This link carries the pen of a desk plotter. The datum is the elbow pivot.
- The elbow and a second pivot, 33 mm behind it, are M3 screws. Each clamps the link against a bush flange 11 mm across on its underside. Neither may turn in the link.
- The pen hangs upright, 50 mm in front of the elbow. It has an 8.4 mm barrel, and a plug with a spigot 4.5 mm across and 2.5 mm high that points up. The plug stays on the link for good.
- The nib is 74.5 mm below the link. It takes 0.3 N upward and 0.15 N in any level direction.
- The driving crank moves in the same plane. Its root comes as near as 9 mm to the line through the pivots.
- Weight counts, as the link swings at the end of another.

Make ten a year.

Three holes on one line, light and flat: this is a routed strip of 3 mm faced MDF, 11 mm wide. The router cuts outline and holes together, so the 33 and 50 mm distances hold.

The pivot holes are 3.1 mm, close on the M3 screws. Round the elbow the strip swells to 15.5 mm, since the bending is greatest there: 0.3 × 50 + 0.15 × 76 = 26 N mm. The strip beside that boss has a modulus of 11 × 3² / 6 = 16.5 mm³, so the stress stays near 1.5 MPa.

At the pen the strip ends in a 14.5 mm pad, wider than the barrel, with room for glue round it. A 4.6 mm hole takes the spigot and centres the pen. It goes right through, and the spigot stays below the upper face. Fillets of 2 mm join the strip to its elbow boss and pad.

CAD program (CadQuery, mm):

```python
"""Forearm. The elbow is at the origin, the tail toward +x and the pen pad toward -x."""

import cadquery as cq

sheet = 3  # white-faced MDF
blend = 2  # inside corners of the routed pieces
lead_in = 0.3  # chamfer at the mouths of holes
crank_length = 33
pen_reach = 50
forearm_width, elbow_boss_d, pad_d, tail_overhang = 11, 15.5, 14.5, 7.5
pivot_hole, pen_hole = 3.1, 4.6


def on_sides(edges, *sides):
    """The upright edges where the sides of a bar, at these y, run into its bosses."""
    return edges.filter(lambda e: any(abs(e.Center().y - y) < 1e-6 for y in sides))


def with_lead_in(d):
    """The sizes of a countersunk hole whose mouth is broken by the lead-in."""
    return {"diameter": d, "cskDiameter": d + 2 * lead_in, "cskAngle": 90}


tail_end = crank_length + tail_overhang - forearm_width / 2
forearm = (
    cq.Workplane("XY")
    .center((tail_end - pen_reach) / 2, 0)
    .slot2D(tail_end + pen_reach + forearm_width, forearm_width)
    .extrude(sheet)
    .union(cq.Workplane("XY").circle(elbow_boss_d / 2).extrude(sheet))
    .union(cq.Workplane("XY").center(-pen_reach, 0).circle(pad_d / 2).extrude(sheet))
)
forearm = (
    on_sides(forearm.edges("|Z"), -forearm_width / 2, forearm_width / 2)
    .filter(lambda e: e.Center().x < elbow_boss_d)
    .fillet(blend)
)
forearm = (
    forearm.faces(">Z")
    .workplane(origin=(0, 0, sheet))
    .pushPoints([(0, 0), (crank_length, 0)])
    .cskHole(**with_lead_in(pivot_hole))
)
forearm = (
    forearm.faces(">Z")
    .workplane(origin=(0, 0, sheet))
    .pushPoints([(-pen_reach, 0)])
    .hole(pen_hole)
)

result = forearm
```
